Design the base of a small robot arm (400 a year, dry workshop), which stands on a bought-in stand and holds the first joint's drive. In mm from floor and upright axis (x rearward, y across): M12 stand bolts at (-115, ±115) and (175, ±115); 8 mm dowels at (-96, 96) and (156, -96); M4 screws of a closing plate below at (-104, 0), (-27, ±100), (75, ±82), (134, 0); earth screw M4 at (160, -45); reducer at height 233 with 122 spigot, 147 flange and twelve M6 on 136; its 80 mm square motor at x = 70, heights 28 to 172; a turret 260 across turning above 286; and a 144 x 194 connector panel at x = 192, centred 130 up, with M4 at y ±66, heights 42, 130 and 218. The turret's stop pin, 20 across, hangs at radius 103 down to height 241, points forward at zero and must stop at ±171°; a 4 mm key, put into facing slots in the rims of base and turret on the +y side, sets the joint at zero; tipping and turning moments reach 430 Nm each.

The drive needs a closed, stiff housing with accurate seats, so I cast it in A356 in sand, on its side round one core, and mill the seats. The column is 244 mm across with an 8 mm wall. At 430 Nm its round section sees about 1.3 MPa, so strength does not set the wall. It flares to 256 mm under the turret, and the core follows so that the wall stays even.

The deck thickens to 15 mm round the reducer to give its M6 screws thread. A rear box carries the panel face, with a 116 x 168 mm window for the connectors. A hatch in the foot lets the motor in from below.

The foot is 24 mm thick and relieved by 5 mm between four corner pads, so it stands on its corners. Behind the axis a low block rises from the deck. Tracks milled on both sides of it form the two faces that the stop pin meets, with 1 mm of room beside its sleeve.

The part in FreeCAD (millimetres):

```python
"""Base."""

import math

import FreeCAD as App
import Part
from FreeCAD import Vector

J1_SWING = 170
DRAFT = math.tan(math.radians(1.1))  # upright cast and moulded walls lean by this
STOCK = 3
LEAD_IN = 0.5
CLEARING = 2  # the stop tracks are cut from this far above the top of their block
SEAM = 0.8
ZERO_KEY = 4  # it enters a slot on each side of a joint when that axis stands at zero
FOOT_FRONT, FOOT_REAR, FOOT_HALF, FOOT_T, FOOT_CORNER, PAD, PAD_H = -138, 198, 138, 24, 12, 52, 5
FOOT_BOLTS = [(x, y) for x in (-115, 175) for y in (-115, 115)]  # M12
FOOT_DOWELS, FOOT_DOWEL_D = [(-96, 96), (156, -96)], 8  # they find the stand again after a change of robot
COLUMN_R, COLUMN_TOP_R, FLARE_Z, BASE_WALL = 122, 128, 170, 8
BOX_REAR, BOX_HALF, BOX_H, BOX_BLEND, BOX_SILL, BOX_PROUD = 191, 74, 233, 70, 32, 4.5
DECK_Z, DECK_T, STOP_R = 233, 15, 103  # the seat of J1, and its stop
STOP_BLOCK_IN, STOP_BLOCK_HALF, STOP_BLOCK_TOP, STOP_FLOOR = 79, 22, 258, 238  # the block that the J1 stop pin meets
PANEL_Z = 130
WINDOW = (116, 168)
RING_LOW = 286
BASE_H = RING_LOW - SEAM
HATCH = [(110, -40, 16), (110, 40, 16), (0, 0, 96)]  # in the foot
GEAR_FLANGE, GEAR_PCD, GEAR_BOLTS, GEAR_M, GEAR_PILOT = 147, 136, 12, 6, 122
STOP_SLEEVE_D = 20
OVERRUN_1 = 1
TRACK_PLAY = 1
M4, M4_PITCH = 4, 0.7
PANEL_POINTS = [(a, b) for a in (-66, 66) for b in (-88, 0, 88)]
BOTTOM_POINTS = [(-104, 0), (-27, 100), (-27, -100), (75, 82), (75, -82), (134, 0)]
EARTH_BASE = (160, -45)

Z = Vector(0, 0, 1)
FLIP = App.Rotation(Vector(1, 0, 0), 180)
REARWARD = App.Rotation(Vector(0, 1, 0), 90)


def tangents(circles):
    """For each circle: where the outline meets and leaves it, its heading as it arrives, and how far it turns there."""
    headings = [
        math.atan2(q[1] - p[1], q[0] - p[0]) - math.asin((q[2] - p[2]) / math.dist(p[:2], q[:2]))
        for p, q in zip(circles, [*circles[1:], circles[0]])]
    out = []
    for (a, b, r), before, after in zip(circles, [headings[-1], *headings], headings):
        if r == 0:
            turn = (after - before + math.pi) % math.tau - math.pi
        elif r > 0:
            turn = (after - before) % math.tau
        else:
            turn = -((before - after) % math.tau)
        points = [(a + r * math.sin(h), b - r * math.cos(h)) for h in (before, before + turn / 2, after)]
        out.append((points, before, turn))
    return out


def inset(circles, by, least=2):
    """The outline moved inward. Sharp corners stay sharp, and round ones keep the least radius."""
    out = []
    for (a, b, r), (_, heading, turn) in zip(circles, tangents(circles)):
        new = 0 if r == 0 else max(r - by, min(least, r)) if r > 0 else r - by
        shift = (new - r + by) / math.cos(turn / 2) if new != r - by else 0
        out.append((a - shift * math.sin(heading + turn / 2), b + shift * math.cos(heading + turn / 2), new))
    return out


def outline(circles, z):
    arcs = [[Vector(a, b, z) for a, b in points] for points, _, _ in tangents(circles)]
    edges = []
    for circle, arc, following in zip(circles, arcs, [*arcs[1:], arcs[0]]):
        if circle[2]:
            edges.append(Part.Arc(*arc).toShape())
        edges.append(Part.LineSegment(arc[2], following[0]).toShape())
    return Part.Wire(edges)


def rect(a0, a1, b0, b1, r=0):
    return [(a1 - r, b0 + r, r), (a1 - r, b1 - r, r), (a0 + r, b1 - r, r), (a0 + r, b0 + r, r)]


def level_edges(shape, *levels):
    """The edges that lie flat at one of these heights."""
    return [
        e for e in shape.Edges
        if any(abs(e.BoundBox.ZMin - z) < 0.01 and abs(e.BoundBox.ZMax - z) < 0.01 for z in levels)]


def prism(circles, z0, z1, edge=0):
    """An upright solid. edge: the radius round its two ends."""
    solid = Part.Face(outline(circles, z0)).extrude(Z * (z1 - z0))
    return solid.makeFillet(edge, level_edges(solid, z0, z1)) if edge else solid


def drafted(x0, x1, z0, z1, half):
    """A block along Y that is drafted both ways from its parting at y = 0."""
    wires = []
    for y in (-half, 0, half):
        by = abs(y) * DRAFT
        corners = [
            Vector(x1 - by, y, z0 + by), Vector(x1 - by, y, z1 - by), Vector(x0 + by, y, z1 - by),
            Vector(x0 + by, y, z0 + by)]
        wires.append(Part.makePolygon(corners + corners[:1]))
    return Part.makeLoft(wires, True, True)


def block(x0, x1, y0, y1, z0, z1):
    return Part.makeBox(x1 - x0, y1 - y0, z1 - z0, Vector(x0, y0, z0))


def turned(*points):
    """A solid of revolution about Z from its section (radius, z)."""
    corners = [Vector(r, 0, z) for r, z in points]
    return Part.Face(Part.makePolygon(corners + corners[:1])).revolve(Vector(0, 0, 0), Z, 360)


def drill(x, y, z0, z1, d):
    return Part.makeCylinder(d / 2, z1 - z0, Vector(x, y, z0))


def blind(position, rotation, d, pilot_d, depth, drilled):
    """A tapped or reamed hole, with the drill that goes deeper ahead of it."""
    r, pilot = d / 2, pilot_d / 2
    tool = turned(
        (0, 0), (r, 0), (r, -depth), (pilot, -depth), (pilot, -drilled),
        (0, -drilled - pilot * math.tan(math.radians(20))))
    return tool.transformed(App.Placement(position, rotation).toMatrix())


def tapped_m4(position, rotation, depth):
    return blind(position, rotation, M4, M4 - M4_PITCH, depth, depth + 2 * M4_PITCH + 0.5)


def stop_track(start, end):
    """The milled way of a stop, whose middle runs from one angle to the other. Its ends are the faces that the stop meets."""
    k = STOP_SLEEVE_D / 2  # the cutter rounds the corners
    c = k * math.sqrt(0.5)
    inner, outer, middle = STOP_R - TRACK_PLAY, STOP_R + TRACK_PLAY, (start + end) / 2

    def at(radius, angle, out, on):
        a = math.radians(angle)
        return Vector(
            (radius + out) * math.cos(a) - on * math.sin(a), (radius + out) * math.sin(a) + on * math.cos(a), STOP_FLOOR)

    path = Part.Wire([
        Part.Arc(at(outer, start, k, 0), at(outer, middle, k, 0), at(outer, end, k, 0)).toShape(),
        Part.Arc(at(outer, end, k, 0), at(outer, end, c, c), at(outer, end, 0, k)).toShape(),
        Part.LineSegment(at(outer, end, 0, k), at(inner, end, 0, k)).toShape(),
        Part.Arc(at(inner, end, 0, k), at(inner, end, -c, c), at(inner, end, -k, 0)).toShape(),
        Part.Arc(at(inner, end, -k, 0), at(inner, middle, -k, 0), at(inner, start, -k, 0)).toShape(),
        Part.Arc(at(inner, start, -k, 0), at(inner, start, -c, -c), at(inner, start, 0, -k)).toShape(),
        Part.LineSegment(at(inner, start, 0, -k), at(outer, start, 0, -k)).toShape(),
        Part.Arc(at(outer, start, 0, -k), at(outer, start, c, -c), at(outer, start, k, 0)).toShape()])
    return Part.Face(path).extrude(Z * (STOP_BLOCK_TOP + CLEARING - STOP_FLOOR))


def base_holes():
    # reducer seat and pilot
    holes = [
        drill(0, 0, DECK_Z, DECK_Z + STOCK, GEAR_FLANGE + 4),
        turned(
            (0, DECK_Z), (GEAR_PILOT / 2 + LEAD_IN, DECK_Z), (GEAR_PILOT / 2, DECK_Z - LEAD_IN),
            (GEAR_PILOT / 2, DECK_Z - DECK_T), (0, DECK_Z - DECK_T))]
    # case screws
    for k in range(GEAR_BOLTS):
        a = math.radians((180 + 360 * k) / GEAR_BOLTS)
        holes.append(drill(GEAR_PCD / 2 * math.cos(a), GEAR_PCD / 2 * math.sin(a), DECK_Z - DECK_T, DECK_Z, GEAR_M))
    # earth, panel and bottom screws
    holes.append(drill(*EARTH_BASE, PAD_H, FOOT_T, M4))
    holes += [tapped_m4(Vector(BOX_REAR, a, PANEL_Z + b), REARWARD, 9) for a, b in PANEL_POINTS]
    holes += [tapped_m4(Vector(x, y, PAD_H), FLIP, 10) for x, y in BOTTOM_POINTS]
    # foot bolts and dowels
    for x, y in FOOT_BOLTS:
        holes += [drill(x, y, FOOT_T - 1, FOOT_T + 2, 25), drill(x, y, 0, FOOT_T, 14)]
    holes += [blind(Vector(x, y, 0), FLIP, FOOT_DOWEL_D, FOOT_DOWEL_D - 0.2, 12, 13.5) for x, y in FOOT_DOWELS]
    # zero slot, 5 mm into the rim
    holes.append(prism(
        [(0, COLUMN_TOP_R + 5, ZERO_KEY / 2), (0, COLUMN_TOP_R - 3, ZERO_KEY / 2)], BASE_H - 5, BASE_H))
    # stop tracks
    near = 180 - J1_SWING - OVERRUN_1
    return holes + [stop_track(near, 45), stop_track(-45, -near)]


def box_plan(rear=BOX_REAR + 20, r=0):
    """The rear box from above, with the sweep that runs into the column."""
    along = math.sqrt((COLUMN_R - 1 + BOX_BLEND) ** 2 - (BOX_HALF + BOX_BLEND) ** 2)
    return [
        (rear - r, r - BOX_HALF, r), (rear - r, BOX_HALF - r, r), (along, BOX_HALF + BOX_BLEND, -BOX_BLEND), (60, 80, 19.5),
        (60, -80, 19.5), (along, -BOX_HALF - BOX_BLEND, -BOX_BLEND)]


def column(wall, low):
    r, top = COLUMN_R - wall, COLUMN_TOP_R - wall
    # the flare leaves the column upright
    rise, out = BASE_H - FLARE_Z, top - r
    flare_r = (rise ** 2 + out ** 2) / (2 * out)
    half = math.atan2(rise, flare_r - out) / 2
    middle = Vector(r + flare_r * (1 - math.cos(half)), 0, FLARE_Z + flare_r * math.sin(half))
    points = [
        Vector(top, 0, BASE_H), Vector(top, 0, BASE_H + 10), Vector(0, 0, BASE_H + 10), Vector(0, 0, low), Vector(r, 0, low),
        Vector(r, 0, FLARE_Z)]
    edges = [Part.LineSegment(p, q).toShape() for p, q in zip(points, points[1:])]
    edges.append(Part.Arc(points[-1], middle, points[0]).toShape())
    return Part.Face(Part.Wire(edges)).revolve(Vector(0, 0, 0), Z, 360)


def base_skin():
    crown = FOOT_HALF * DRAFT
    box = prism(box_plan(), 10, BOX_H + 20).common(drafted(-200, BOX_REAR + BOX_PROUD, -50, BOX_H + 1, 150))
    # foot, rear box, column, and the blend at its root
    skin = drafted(FOOT_FRONT - crown, FOOT_REAR + crown, -20, FOOT_T + crown, FOOT_HALF)
    skin = skin.makeFillet(
        FOOT_CORNER, [e for e in skin.Edges if abs(e.CenterOfMass.y) > FOOT_HALF - 1 and e.BoundBox.ZLength > 30])
    skin = skin.makeFillet(
        2, [e for e in skin.Edges if e.BoundBox.ZMin > FOOT_T - 1 and abs(e.CenterOfMass.y) > 1])
    box = box.makeFillet(
        5,
        [e for e in box.Edges if e.BoundBox.ZMin > BOX_H - 5 and abs(e.CenterOfMass.y) > 1 and e.CenterOfMass.x < BOX_REAR])
    root = turned(
        (0, 10), (COLUMN_R + 5, 10), (COLUMN_R + 5, FOOT_T), (COLUMN_R + 1, FOOT_T + 5), (COLUMN_R - 1, FOOT_T + 14),
        (0, FOOT_T + 14))
    skin = skin.fuse(box).fuse(column(0, 10)).fuse(root).removeSplitter()
    skin = skin.cut(block(-200, 250, -200, 200, -40, 0)).cut(block(-200, 250, -200, 200, BASE_H, 400))
    on_foot = [e for e in skin.Edges if FOOT_T - 1 < e.BoundBox.ZMin and e.BoundBox.ZMax < FOOT_T + 3.5]
    skin = skin.makeFillet(
        3,
        [
            e for e in on_foot
            if abs(e.CenterOfMass.y) < FOOT_HALF - 8 and FOOT_FRONT + 5 < e.CenterOfMass.x < FOOT_REAR - 1])
    # the blend between the box's top and the column
    skin = skin.makeFillet(
        6, [e for e in skin.Edges if BOX_H < e.CenterOfMass.z < BOX_H + 2 and 100 < e.CenterOfMass.x < COLUMN_R])
    # the panel face, and the relief between the four pads
    skin = skin.cut(block(BOX_REAR, 250, -90, 90, BOX_SILL, 250))
    relief = block(FOOT_FRONT + PAD, FOOT_REAR - PAD, -200, 200, -1, PAD_H).fuse(
        block(-200, 250, PAD - FOOT_HALF, FOOT_HALF - PAD, -1, PAD_H)).removeSplitter()
    return skin.cut(relief)


def base_room():
    under = DECK_Z - BASE_WALL
    # under the deck, which thickens round the reducer
    room = column(BASE_WALL, FOOT_T).common(block(-200, 200, -200, 200, 0, under))
    room = room.makeFillet(3, level_edges(room, FOOT_T, under))
    room = room.fuse(prism(inset(box_plan(BOX_REAR - 6, BASE_WALL + 4), BASE_WALL), FOOT_T, under, edge=3.5))
    room = room.removeSplitter().cut(turned(
        (0, DECK_Z - DECK_T), (GEAR_FLANGE / 2 + 1, DECK_Z - DECK_T), (GEAR_FLANGE / 2 + 16, under + 1), (0, under + 1)))
    # hatch in the foot, window for the panel, bore for the reducer
    hatch = prism(HATCH, -10, FOOT_T + 5)
    window = block(
        BOX_REAR - 20, BOX_REAR + 10, -WINDOW[0] / 2, WINDOW[0] / 2, PANEL_Z - WINDOW[1] / 2, PANEL_Z + WINDOW[1] / 2)
    window = window.makeFillet(6, [e for e in window.Edges if e.BoundBox.XLength > 29])
    bore = drill(0, 0, under - 15, DECK_Z + 10, GEAR_PILOT - 2 * STOCK)
    # the bowl over the deck, which follows the flare so that the wall is even up to the rim, with the block that stops J1
    stop = prism(
        rect(STOP_BLOCK_IN, COLUMN_TOP_R, -STOP_BLOCK_HALF, STOP_BLOCK_HALF, 6), DECK_Z - 5, STOP_BLOCK_TOP, edge=2)
    bowl = column(BASE_WALL, FOOT_T).common(block(-200, 200, -200, 200, DECK_Z + STOCK, 400)).cut(stop)
    bowl = bowl.makeFillet(3, level_edges(bowl, DECK_Z + STOCK))
    return room.fuse(hatch).fuse(window).fuse(bore).fuse(bowl).removeSplitter()


skin = base_skin()
room = base_room()
holes = base_holes()

result = skin.cut(room)
for hole in holes:
    result = result.cut(hole)
Part.show(result)
```
